- Reduction gear for a walking robot's gearbox. The same part serves two successive stages, A and B; 40,000 a year.
- It turns on a fixed 2 mm steel pin between walls 24.2 mm apart. Spacers, 3.5 mm across, take 14 mm of that.
- All teeth: module 0.5, 20°. It is driven by a 10-tooth pinion at 10.6 mm centres and must reduce by 3.2.
- Datum: its back face, at the driven end. In A it drives a 32-tooth wheel at 10.6 mm centres, lying 3.5 to 5.5 mm from the datum.
- In B it drives a 36-tooth wheel at 11.6 mm centres, lying 4 to 9 mm from the datum. That wheel's 5.9 mm hub runs on past the datum end.
- Up to 37 mN m in B when the motor stalls; no grease.

A reduction of 3.2 from ten teeth gives a wheel of 32, and the part's own pinion has ten. I mould both as one piece in acetal, which runs dry on a steel pin.

The wheel is 2 mm wide and 16.9 mm over its tips, so in place B it passes the neighbour's hub with 0.2 mm to spare. The pinion's teeth run from 2 to 9 mm. That covers the driven wheel in both places, so one mould serves two stages.

At 9.6 mm overall, it leaves 0.6 mm of end play beside the spacers. The last 0.6 mm is a plain 3.6 mm boss, so that the spacer or the wall rubs on a round face and not on teeth.

A profile shift of 0.3 module thickens the pinion's roots. Stalled in B, they carry 37 mN m at 2.5 mm, about 15 N, over nearly 5 mm of width. The bore is 2.15 mm.

CAD program (CadQuery, mm):

```python
"""Compound gear."""

import math
import cadquery as cq

LEAD_IN = 0.3
MODULE, PRESSURE_ANGLE, ROOT_R = 0.5, 20, 0.15
SHIFT, THINNING, WHEEL_SHIFT, WHEEL_THINNING = 0.3, 0.05, -0.1, 0.1  # of the pinion, and of the wheel
PINION_Z = 10
WHEEL_Z = 32
WHEEL_W = 2
GEAR_L = 9.6
GEAR_BORE = 2.15
THRUST_D, THRUST_L = 3.6, 0.6  # the boss on a compound gear's pinion


def polar(radius, angle):
    return radius * math.cos(math.radians(angle)), radius * math.sin(math.radians(angle))


def involute(angle):
    return math.tan(angle) - angle


def toothed_wheel(teeth, width, shift=SHIFT, thinning=THINNING, addendum=1):
    """An involute wheel with a tooth on +X; each flank is an arc through three of its points."""
    pressure = math.radians(PRESSURE_ANGLE)
    pitch = MODULE * teeth / 2
    base, root, tip = pitch * math.cos(pressure), pitch - MODULE * (1.25 - shift), pitch + MODULE * (addendum + shift)
    thickness = MODULE * (math.pi / 2 + 2 * shift * math.tan(pressure)) - thinning
    start = max(base, root + 1.2 * ROOT_R)
    halfway = (start + tip) / 2

    def flank(radius, middle, way):
        half = thickness / 2 / pitch + involute(pressure) - involute(math.acos(min(base / radius, 1)))
        return polar(radius, middle + way * math.degrees(half))

    outline = cq.Workplane("XY").moveTo(*flank(root, 0, -1))
    for k in range(teeth):
        middle, following = 360 * k / teeth, 360 * (k + 1) / teeth
        outline = (
            outline.lineTo(*flank(start, middle, -1))
            .threePointArc(flank(halfway, middle, -1), flank(tip, middle, -1))
            .threePointArc(polar(tip, middle), flank(tip, middle, 1))
            .threePointArc(flank(halfway, middle, 1), flank(start, middle, 1))
            .lineTo(*flank(root, middle, 1))
            .threePointArc(polar(root, (middle + following) / 2), flank(root, following, -1))
        )
    return (
        outline.close()
        .extrude(width)
        .edges("|Z")
        .filter(lambda e: math.hypot(e.Center().x, e.Center().y) < root + 0.01)
        .fillet(ROOT_R)
    )


result = (
    toothed_wheel(WHEEL_Z, WHEEL_W, WHEEL_SHIFT, WHEEL_THINNING)
    .union(toothed_wheel(PINION_Z, GEAR_L - THRUST_L))
    .union(cq.Workplane("XY").circle(THRUST_D / 2).extrude(GEAR_L))
    .faces(">Z")
    .workplane(origin=(0, 0, GEAR_L))
    .cskHole(GEAR_BORE, GEAR_BORE + 2 * LEAD_IN, 90)
)
```
